A sheet skirt hides the round pedestal of a palletizing robot. It comes in two halves, and each needs a part that joins its lower edge to the foot flange.

Take the pedestal's axis as centre and one end of the half skirt as 0°. The skirt is 1.52 mm thick, 262 mm in outer radius, and runs to 155°. The flange is flat, 560 mm square, and has M5 threads at 271 mm radius, at 4, 53, 102 and 151°. The screw heads are 8.5 mm across. Nothing may stand out past the flange's sides. A strap 6.35 mm thick joins the two halves from inside: it lies against the skirt, down to its lower edge, over 4° of each half from the end where they meet.

The only loads are boots, brooms and the odd pallet truck. The floor is dusty. One design should serve both halves. We need 240 a year.

The skirt is too thin to hold screws in its edge, so it gets a flat foot: a ring segment of 3 mm DC01, laser-cut and welded under the skirt. It needs no bend and no tool.

The segment runs from 255 to 279 mm in radius. Inside, that leaves a 5.5 mm ledge behind the skirt for the weld. The strap stands on this ledge too, so the weld stops 5° short of the end where the halves meet. Outside, it stays 1 mm within the flange's side at the closest point. The screw heads end 4.7 mm clear of the skirt.

The four 5.5 mm holes follow the threads. They lie evenly about the middle of the arc, since 4 + 151 = 155, so the same piece fits either half. The arc is 0.1° short at each end, which leaves a little room where the two halves meet.

The part in CadQuery (millimetres):

```python
"""Skirt lip."""

import math
import cadquery as cq


def polar(radius, angle):
    return (radius * math.cos(math.radians(angle)), radius * math.sin(math.radians(angle)))


T3 = 3.04
CLEAR = {3: 3.4, 4: 4.5, 5: 5.5, 6: 6.6, 8: 9, 10: 11, 12: 13.5, 16: 17.5, 20: 22}
SKIRT_ARC = 155
SKIRT_GAP = 0.1
LIP_RADII, LIP_SCREW_R, LIP_SCREW_ANGLES = (255, 279), 271, (4, 53, 102, 151)


def sector(inner, outer, start, end):
    middle = (start + end) / 2
    return (
        cq.Workplane("XY")
        .moveTo(*polar(inner, start))
        .lineTo(*polar(outer, start))
        .threePointArc(polar(outer, middle), polar(outer, end))
        .lineTo(*polar(inner, end))
        .threePointArc(polar(inner, middle), polar(inner, start))
        .close()
    )


def make_skirt_lip():
    screws = (
        cq.Workplane("XY")
        .pushPoints([polar(LIP_SCREW_R, angle) for angle in LIP_SCREW_ANGLES])
        .circle(CLEAR[5] / 2)
        .extrude(T3)
    )
    return sector(*LIP_RADII, SKIRT_GAP, SKIRT_ARC - SKIRT_GAP).extrude(T3).cut(screws)


result = make_skirt_lip()
```
